A trolling motor's whole leg hinges on one pin across its deck mount. The pin passes through 25 mm reamed holes in two aluminium walls, each 6.4 mm thick, with outer faces 174.4 mm apart. Plastic bushes with a 25.08 mm bore, centred 54 mm either side of the middle, swing on it through about 90°, and so do two bronze bushes near the centre. Sideways thrust loads the two plastic bushes with 7.3 kN each, in opposite directions. The pin must not turn in the walls, must go in from one side by hand tools, and must come out for service. It is wet with salt water; 3,000 a year.

Bending sizes this pin. The walls react with 783 N·m / 168 mm = 4.7 kN, 30 mm outside each bush's middle, so the moment is 141 N·m. At 24.94 mm diameter that gives 93 MPa; a 20 mm pin would have 180 MPa, close to the yield of annealed 316.

The material is 316 for the salt, turned from bar against the tailstock. Most of the length is 0.06 mm under the holes and slides through. Only the first 6 mm under the head are 25.03 mm, a press fit in one wall, so the bushes turn on the pin and the pin doesn't wear the aluminium. A head of 28 x 3 mm stops it on that side. At the other end a groove for a standard 25 mm circlip leaves 0.6 mm of end play over the walls. The groove is 1.3 mm wide, the least that DIN 471 asks for; the ring's 1.2 mm with only 0.05 mm of play would fall short of it.

Hand tools set the size of the seat under the head. At 0.06 mm over the hole it would press on the aluminium with about 105 MPa, and over 25 x 6 mm, at a friction of 0.15, it would take 7.4 kN to push in or out, enough to bend the wall. At 25.03 mm it takes 3.7 kN, within reach of a screw clamp.

The seat and the far wall's hole are brushed with anti-corrosion paste as the pin goes in, and again at each service, or salt water would seize the stainless steel in the bare aluminium and it wouldn't come out. The paste may lower the friction to 0.1, and the seat then holds 31 N·m against turning. That is enough: the leg swings only with the propeller stopped, when the tilt drive loads the bushes with about 9 kN in all, and at a friction of 0.2 they drag on the pin with 23 N·m.

CAD program (FreeCAD, mm):

```python
"""Pivot pin."""

import FreeCAD as App
import Part
from FreeCAD import Vector

LEAD_IN = 0.5
WALL_OUT = 88
PIVOT_D = 25
LAND_OUT = WALL_OUT - 0.8


def half_section(profile):
    """The face of a profile (radius, place along the axis)."""
    points = [Vector(r, 0, a) for r, a in profile]
    return Part.Face(Part.makePolygon(points + points[:1]))


def headed_pin(d, grip, head_d, groove_d, clip_t, seat):
    """A pin with a head below z = 0 and the groove of a clip at the end of its grip; seat: the diameter and length of a press fit under the head."""
    r, end = d / 2, grip + clip_t + 0.1  # the play that DIN 471 asks for with a 1.2 ring
    return [
        (0, -3),
        (head_d / 2 - LEAD_IN, -3),
        (head_d / 2, -3 + LEAD_IN),
        (head_d / 2, 0),
        (seat[0] / 2, 0),
        (seat[0] / 2, seat[1]),
        (r, seat[1] + 1),
        (r, grip),
        (groove_d / 2, grip),
        (groove_d / 2, end),
        (r, end),
        (r, end + 3 - LEAD_IN),
        (r - LEAD_IN, end + 3),
        (0, end + 3),
    ]


PIVOT_GRIP = 2 * LAND_OUT + 0.6
PIVOT_CLIP = (23.9, 30, 1.2)
PIVOT_PIN = headed_pin(PIVOT_D - 0.06, PIVOT_GRIP, 28, *PIVOT_CLIP[::2], seat=(PIVOT_D + 0.03, 6))  # tight in one wall, so that only bushes turn on it; anti-corrosion paste in both walls lets it out again

result = half_section(PIVOT_PIN).revolve(Vector(0, 0, 0), Vector(0, 0, 1), 360)
Part.show(result)
```
